- Holds the small air cylinder that clamps a plastic tube on a tilting arm. Its underside also stops a sprung gate.
- Datum: cylinder axis at its mounting face; x toward the tube's outlet, y back, z up.
- Cylinder: stands on z 0, 27.5 square, M4 threads at (8, 8) and (-8, -8). It presses down with 57 N.
- Its pad, drawn up: a neck of 7 mm reaches z -4.5; a rim of 20 mm has its top at z -10.8.
- Post: top at z -8, from x 20 to 64 and y 12 to 20, with M4 threads at x 52 and 60, y 16.
- Gate: its tail stops at z -8, x 15 to 18, y -4 to 12. Its spring, 4.8 mm outside, stands at x 42, y 4 and needs its upper end at z -3.5.
- 60 a year; indoors.

Cylinder face and post top lie 8 mm apart, so a flat plate 8 mm thick joins them with no step. It is milled from 6061, 82 x 35 mm, just wide enough to carry the whole cylinder and cover the post.

The clamp's reaction lifts the free end. At the nearer post screw that is 57 N x 52 mm = 2,960 N mm on about 325 mm³ beside the hole, or 9 MPa.

An 8 mm hole passes the pad's neck with 0.5 mm all round. The cylinder's screws come from below, where their 4 mm heads would strike the pad's rim, only 2.8 mm under the plate. Counterbores 3 mm deep leave 1 mm standing out.

The gate's spring sits in a blind hole of 5.5 mm, 4.5 mm deep, which sets its length and keeps it upright. The rest of the underside stays flat as the gate's stop.

The part in FreeCAD (millimetres):

```python
"""Clamp bridge. The brief's datum lies at CLAMP, (-46, 0, 53) here; the axes point the same way."""

import FreeCAD as App
import Part
from FreeCAD import Vector

UP = Vector(0, 0, 1)
DOWN = Vector(0, 0, -1)
CLEARANCE = {2: 2.4, 3: 3.4, 4: 4.5, 5: 5.5, 6: 6.6, 8: 9}  # ISO 273 medium
COUNTERBORE = {2: 4.4, 3: 6.5, 4: 8, 5: 10, 6: 11, 8: 15}

HEAD_Y = 12
CLAMP = Vector(-46, 0, 53)
GATE_TOP = 39.5
GATE_SPRING = Vector(-4, 4, GATE_TOP - 2)
GATE_SPRING_L = 12
# d, length, the way the heads face, where they bear, the counterbore's depth
CLAMP_BRIDGE_SCREWS = (4, 16, UP, [Vector(x, HEAD_Y + 4, CLAMP.z) for x in (6, 14)], 0)
CLAMP_CYLINDER_SCREWS = (4, 12, DOWN, [CLAMP + Vector(s, s, -5) for s in (-8, 8)], 3)


def block(xs, ys, zs, r):
    """A block between three pairs of faces; r rounds the edges that run along z."""
    box = Part.makeBox(xs[1] - xs[0], ys[1] - ys[0], zs[1] - zs[0], Vector(xs[0], ys[0], zs[0]))
    upright = [e for e in box.Edges if e.BoundBox.ZLength > (zs[1] - zs[0]) / 2]
    return box.makeFillet(r, upright)


def bore(d, way, length, start):
    return Part.makeCylinder(d / 2, length, start, way)


def clear(*patterns):
    """Clearance holes for screws, with their counterbores."""
    holes = []
    for d, length, out, seats, sink in patterns:
        for seat in seats:
            holes.append(bore(CLEARANCE[d], out * -1, length, seat))
            if sink:
                holes.append(bore(COUNTERBORE[d], out, sink, seat))
    return holes


bridge = block((CLAMP.x - 16, 20), (-14, HEAD_Y + 9), (CLAMP.z - 8, CLAMP.z), 3)
holes = [
    bore(8, DOWN, 8, CLAMP),
    bore(5.5, UP, GATE_SPRING_L, GATE_SPRING),
]
holes += clear(CLAMP_BRIDGE_SCREWS, CLAMP_CYLINDER_SCREWS)
for hole in holes:
    bridge = bridge.cut(hole)

result = bridge.removeSplitter()
Part.show(result)
```
